This is the housing of a small acid stopcock. It holds a turning PTFE plug upright and joins two tubes in line. Datum: where the plug and tube axes cross.

- Plug: stem 10.16 ±0.01 mm, to be squeezed by 0.14 to 0.18 mm; flow hole 3.2 mm at the datum. Its shoulder rests 6.5 mm above, with a 0.45 mm root radius. A retaining ring's face lies 6.75 mm below and needs 0.25 mm play.
- Tubes: 6.35 mm outside.
- Nuts: 7/16-20 UNF. Each carries a ferrule with an 8.0 mm tip, 2.65 mm ahead of the floor of a 9.6 mm pocket. The floor must stop the nut 1.5 turns after the ferrule first touches.
- Loads: 3.45 bar at 65 °C; 20 N sideways, 6 mm beyond either end, at room temperature.
- Liquids: hydrofluoric and other strong acids, pure water.
- Length: 68 mm at most.
- 5,000 a year.

Strong acids and 5,000 a year point to moulded PFA. The mould splits through both arms, so the outside threads form in its halves, and side cores make the passages.

Shrinkage varying by one percent would shift the bore by 0.1 mm, more than the whole fit allows. Bore and sockets are therefore cored small, then cut to 10.00 and 6.5 mm. The barrel is 16.8 mm outside, a 3.4 mm wall to press back on the plug. A 0.5 mm chamfer clears the plug's root radius.

Each arm's mouth is a cone, 8.4 mm wide at 15 degrees a side. The ferrule touches 0.75 mm inside it, which leaves 1.9 mm, or 1.5 turns, before the arm's end meets the pocket floor. The 9.5 mm nose fits the pocket.

The 9.5 mm neck takes the side load: 20 N × 27 mm / 83 mm³ = 6.5 MPa, under half of yield. One of two side pads takes the gate.

The part in OpenSCAD (millimetres):

```openscad
// Body. Barrel and two threaded arms, about the point where their axes cross.

$fn = 96;
eps = 0.01;

TUBE_D = 6.35;
THREAD_D = 11.11;
ORIFICE = 3.2;
DRAFT = 0.5;

// Draft over a length.
function rise(length) = length * tan(DRAFT);

// Length of a cone between two diameters.
function run(d1, d2, angle) = (d1 - d2) / 2 / tan(angle);

BARREL_D = 16.8;
BARREL_H = 13;
BARREL_EDGE = 0.3;
BORE_D = 10;
BORE_CHAMFER = 0.5;
PAD_D = 7;  // a round pad on each side; the rear one takes the gate
PAD_Y = 8.5;
NECK_D = 9.5;
NECK_END = 15;
ARM_END = 29.5;
NOSE_L = 2;
THREAD_RUN = (THREAD_D - NECK_D) / 2;
THREAD_FROM = NECK_END + THREAD_RUN;
THREAD_TO = ARM_END - NOSE_L - THREAD_RUN;
SOCKET_D = TUBE_D + 0.15;
SOCKET_L = 12;
CONE_D = 8.4;  // mouth of the ferrule's seat
CONE_ANGLE = 15;
SHOULDER_Z = BARREL_H / 2;

// Turns a profile of [radius, x] points about the X axis.
module turned(points) {
    rotate([0, 90, 0])
        rotate_extrude()
            polygon(points);
}

// The hollow of one arm: passage, tube socket and cone.
module port() {
    floor_x = ARM_END - SOCKET_L;
    turned([
        [0, 0],
        [ORIFICE / 2, 0],
        [ORIFICE / 2 + rise(floor_x), floor_x],
        [SOCKET_D / 2, floor_x],
        [SOCKET_D / 2, ARM_END - run(CONE_D, SOCKET_D, CONE_ANGLE)],
        [CONE_D / 2, ARM_END],
        [CONE_D / 2, ARM_END + eps],
        [0, ARM_END + eps]
    ]);
}

// Drafted both ways from the middle, with rounded rims.
module barrel() {
    steps = 12;
    edge_z = BARREL_H / 2 - BARREL_EDGE;
    edge_r = BARREL_D / 2 - rise(edge_z) - BARREL_EDGE / cos(DRAFT);
    rim = [for (i = [0 : steps])
        let (a = DRAFT + (90 - DRAFT) * i / steps)
        [edge_r + BARREL_EDGE * cos(a), edge_z + BARREL_EDGE * sin(a)]];
    rotate_extrude()
        polygon(concat(
            [[0, -BARREL_H / 2]],
            [for (i = [steps : -1 : 0]) [rim[i][0], -rim[i][1]]],
            [[BARREL_D / 2, 0]],
            rim,
            [[0, BARREL_H / 2]]
        ));
}

module arm() {
    turned([
        [0, 0],
        [NECK_D / 2, 0],
        [NECK_D / 2, NECK_END],
        [THREAD_D / 2, THREAD_FROM],
        [THREAD_D / 2, THREAD_TO],
        [NECK_D / 2, ARM_END - NOSE_L],
        [NECK_D / 2, ARM_END],
        [0, ARM_END]
    ]);
}

module bore() {
    cylinder(d = BORE_D, h = BARREL_H + 2, center = true);
    translate([0, 0, SHOULDER_Z - BORE_CHAMFER - eps])
        cylinder(r1 = BORE_D / 2 - eps, r2 = BORE_D / 2 + BORE_CHAMFER + eps,
                 h = BORE_CHAMFER + 2 * eps);
}

difference() {
    union() {
        barrel();
        for (a = [0, 180])
            rotate([0, 0, a]) arm();
        rotate([90, 0, 0])
            cylinder(d = PAD_D, h = 2 * PAD_Y, center = true);
    }
    for (a = [0, 180])
        rotate([0, 0, a]) port();
    bore();
}
```
